A toy's eye is a ball about 6 mm across, closed by hand round the loop at the end of a springy wire stalk. This is its rear part. Datum: the loop's centre and plane, forward positive.

- Loop: 0.5 mm wire, 2.7 mm inside and 3.7 mm outside. The wire's stem leaves sideways.
- The front part is cut flat at -0.9, where it is 6.04 mm across. It has a round recess of 3.9 mm with its floor at 0.3, then a hole of 1.6 mm whose crush ribs leave 1.2 mm, up to 2.25. Beyond that lies an open pupil 2.5 mm across. A slot 1 mm wide, as deep as the recess, runs from it to the ball's edge and lets the stem out.
- The eye must stay on the wire, hide its end and not rattle much.
- It closes at any angle, without glue.
- 200,000 a year.

The wire loop is the anchor, so something has to pass through it. A 1.4 mm pin does, with a lead-in at its tip, and is pressed into the front part's ribs with 0.2 mm of interference. A snap hook would be very short in a ball this small, and moulding scatter would use up its bite. A round pin also goes in at any angle.

Round the pin's root stands a pad 3.7 mm across. It enters the front part's recess and ends at -0.3, which is 0.05 mm behind the wire. The loop is backed all round and has only 0.1 mm to move in.

Outside, the part is the rear cap of a 6.3 mm ball centred on the loop, so the two surfaces meet at the seam. The pin ends 0.3 mm inside the pupil, so its full thickness passes the whole length of the ribs. It is moulded in ABS in a two-plate tool that parts at the seam.

The model, in CadQuery:

```python
"""Eye back."""

import math
import cadquery as cq

DRAFT = 1.0
SLIP = 0.1  # a fixed piece in its seat
PLAY = 0.2  # running clearance on the diameter
LEAD_IN = 0.3
THIN_PIN_D = 1.4
WIRE_D = 0.5
EYE_LOOP_R = 1.6
EYE_D = 6.3
EYE_SEAM = 0.9
PUPIL_FLOOR = 3.15
EYE_BED_D = 2 * (EYE_LOOP_R + SLIP) + WIRE_D
EYE_PAD_HEIGHT = EYE_SEAM - (WIRE_D + SLIP) / 2  # a round pad enters the bed and backs the loop


def make_eye_back():
    """Its pin passes through the stalk's loop, is pressed into the other half and ends in the pupil."""
    ball_r = EYE_D / 2
    seam_r = math.sqrt(ball_r**2 - EYE_SEAM**2)
    diagonal = ball_r * math.sqrt(0.5)
    pad_r = (EYE_BED_D - PLAY) / 2
    pad_root_r = pad_r + EYE_PAD_HEIGHT * math.tan(math.radians(DRAFT))
    pin_r = THIN_PIN_D / 2
    pin_tip = PUPIL_FLOOR + LEAD_IN
    return (
        cq.Workplane("XZ")
        .moveTo(0, EYE_SEAM - ball_r)
        .threePointArc((diagonal, EYE_SEAM - diagonal), (seam_r, 0))
        .lineTo(pad_root_r, 0)
        .lineTo(pad_r, EYE_PAD_HEIGHT)
        .lineTo(pin_r, EYE_PAD_HEIGHT)
        .lineTo(pin_r, pin_tip - LEAD_IN)
        .lineTo(pin_r - LEAD_IN / 2, pin_tip)
        .lineTo(0, pin_tip)
        .close()
        .revolve(360, (0, 0), (0, 1))
    )


result = make_eye_back()
```
